Rain running off a transformer's cover must not reach the gasket beneath it. Please design a drip edge to go round the cover.

Heights are measured down from the cover's top. The cover is a painted mild steel plate, 810 x 1496 mm with 10 mm corner radii and 7.94 mm thick. The tank's rim, 802 x 1488 mm, lies centred below it, from 15.9 to 25.4 mm down, with the gasket in between. Lifting hooks on the tank stick out past the rim, and their tops are 49 mm down. The cover is lowered straight onto the rim, and comes off again for repairs, so the edge must pass over the rim.

It carries no load beyond knocks in handling. It stands outdoors for life. Over all, the cover with its edge may measure 820 x 1506 mm. We make 300 covers a year.

A strip that hangs past the gasket is all this needs. Flat bar of S235, 5 x 34.9 mm, welds to the cover and takes the same paint. Four bends make the whole frame from one bar about 4.6 m long, so there is a single joint and none at the corners. The bar bends across its 5 mm thickness, round an inside radius of 10 mm that fits the cover's corners.

The 5 mm thickness uses the room up to 820 x 1506 mm. The top is flush with the cover, so no water stands behind it. The lower edge is 34.9 mm down, 9.5 mm below the rim's underside, so drops fall clear of the gasket and the rim's edge. It still stays 14 mm above the hooks.

Inside, 4 mm remains to the rim on every side for lowering the cover. The bar's ends meet with a 1 mm gap in the middle of a long side, where both are straight. Left open, this gap would let rain run through behind the edge and reach the gasket. Once the bar sits round the cover, the gap is therefore welded shut over its full height of 34.9 mm, and the weld ground flush outside, where the edge already takes up the whole 820 mm, before the cover is painted.

The part in FreeCAD (millimetres):

```python
"""Cover skirt. Flat bar bent round the cover as a drip edge; its ends are welded together in the middle of the long side at -x."""

import FreeCAD as App
import Part
from FreeCAD import Vector

COVER_X, COVER_Y, COVER_R = 410, 753, 15
SKIRT_T, SKIRT_H = 5, 34.925


def rounded_block(x, y, r):
    """Block of half sizes x and y, hanging SKIRT_H below z = 0, with its upright edges rounded."""
    block = Part.makeBox(2 * x, 2 * y, SKIRT_H, Vector(-x, -y, -SKIRT_H))
    upright = [e for e in block.Edges if abs(e.Length - SKIRT_H) < 1e-6]
    return block.makeFillet(r, upright)


outer = rounded_block(COVER_X, COVER_Y, COVER_R)
inner = rounded_block(COVER_X - SKIRT_T, COVER_Y - SKIRT_T, COVER_R - SKIRT_T)

skirt = outer.cut(inner)  # a closed frame: the weld fills the 1 mm gap between the bar's ends

result = skirt
Part.show(result)
```
